Design the wheel for a gravity-driven toy racing car; 80,000 are needed a year. Distances run outwards along the axle from the flat end of the wooden bar that carries it.

- It turns on a fixed steel nail, 2.5 mm in diameter. The nail's flat head, 6 mm across, has its underside at 7.8 mm.
- End play of 0.5 to 1.0 mm, set with a feeler blade slid in between wheel and bar.
- The bar's end reaches up to 8.9 mm from the axle's centre and must touch only near the nail.
- The wheel stays between −3.2 mm and 9.4 mm.
- The car's underside hangs 2.1 mm below the axle's centre and must clear the track by 9.5 mm.
- Rolling drag as low as possible at up to 4.9 m/s, with dry graphite powder as the only lubricant.
- Load: 0.35 N when racing, 75 N when a child leans on the car.
- Look: black, treaded racing tyre.
- The shop's moulds can't have slides.

Low drag calls for a large tread radius over a small bearing. At 34.5 mm across on a 2.5 mm nail, bearing friction is cut nearly fourteenfold at the track.

The quantity pays for a mould, so the wheel is black polystyrene, parted at the tread crown. The 44 grooves on each shoulder are 0.5 mm deep and open along the axis, as do the dish and the hollow outer face, so the tool needs no slides. The hollow leaves a 2.4 mm web; the rim stays thicker, up to about 3.7 mm, and may sink slightly.

The bore is 2.75 mm, for 0.25 mm of play. The hub is 7 mm long, which leaves 0.8 mm of end play, and its faces are 5 mm across to keep the rubbing radius short. The inner face stands 0.1 mm proud of the tyre, so a feeler blade seats on it. Around it the dish is recessed, which keeps the corners of the bar's end clear.

CAD program (CadQuery, mm):

```python
"""Wheel. Parted at the crown; the dish (+z), the hollow and the tread grooves open along the axis.

z = 0 is the tyre's mid-plane, 4.2 mm out from the bar's end with the end play halved; +z points inwards, to the bar.
"""

import cadquery as cq

NAIL_D = 2.5
WHEEL_D, WHEEL_W = 34.5, 7.4
BAND = (16.9, 1.1)  # edge of the smooth centre band
SHOULDER, SHOULDER_R = (14.4, WHEEL_W / 2), 6
DISH = [(12, 3.1), (11.7, 2.3), (9.8, 2), (9.5, 1.2), (5.2, 1.2), (4.6, 2.2)]
DISH_R = 0.6
HOLLOW = [(13.5, 1), (9.5, -1.2), (5, -1.2), (2.7, 0)]  # the outer face is cored out behind tyre, dish and hub
HOLLOW_R, LIP = 1, 0.7
HUB_D, HUB_L, BORE_D = 5, 7, NAIL_D + 0.25
HUB_RISE = WHEEL_W / 2 + 0.1  # the inner hub face stands proud of the tyre
TREADS, TREAD_DEPTH = 44, 0.5

tread = (
    cq.Workplane("XZ")
    .moveTo(BAND[0] - TREAD_DEPTH, BAND[1] + TREAD_DEPTH / 2)
    .radiusArc((SHOULDER[0], SHOULDER[1] - TREAD_DEPTH), -SHOULDER_R)
    .lineTo(SHOULDER[0] - TREAD_DEPTH / 2, WHEEL_W / 2)
    .lineTo(WHEEL_D / 2, WHEEL_W / 2)
    .lineTo(WHEEL_D / 2, BAND[1])
    .close()
    .revolve(180 / TREADS, (0, 0), (0, 1))
)
tread = tread.union(tread.mirror("XY"))
treads = cq.Workplane("XY").polarArray(0, 0, 360, TREADS).eachpoint(lambda loc: tread.val().moved(loc))

tyre = (
    cq.Workplane("XZ")
    .moveTo(SHOULDER[0] - LIP, -WHEEL_W / 2)
    .lineTo(SHOULDER[0], -WHEEL_W / 2)
    .radiusArc((BAND[0], -BAND[1]), -SHOULDER_R)
    .lineTo(WHEEL_D / 2, 0)
    .lineTo(*BAND)
    .radiusArc(SHOULDER, -SHOULDER_R)
    .wire()
    .val()
)
dish = (
    cq.Workplane("XZ")
    .polyline([SHOULDER, *DISH, (HUB_D / 2, HUB_RISE)])
    .wire()
    .val()
    .fillet(DISH_R)
)
hub = (
    cq.Workplane("XZ")
    .polyline([
        (HUB_D / 2, HUB_RISE),
        (BORE_D / 2, HUB_RISE),
        (BORE_D / 2, HUB_RISE - HUB_L),
        (HUB_D / 2, HUB_RISE - HUB_L),
    ])
    .wire()
    .val()
)
hollow = (
    cq.Workplane("XZ")
    .polyline([(SHOULDER[0] - LIP, -WHEEL_W / 2), *HOLLOW, (HUB_D / 2, HUB_RISE - HUB_L)])
    .wire()
    .val()
    .fillet(HOLLOW_R)
)
profile = cq.Wire.assembleEdges([edge for wire in (tyre, dish, hub, hollow) for edge in wire.Edges()])

wheel = cq.Workplane("XZ").add(profile).toPending().revolve(360, (0, 0), (0, 1))

result = wheel.cut(treads)
```
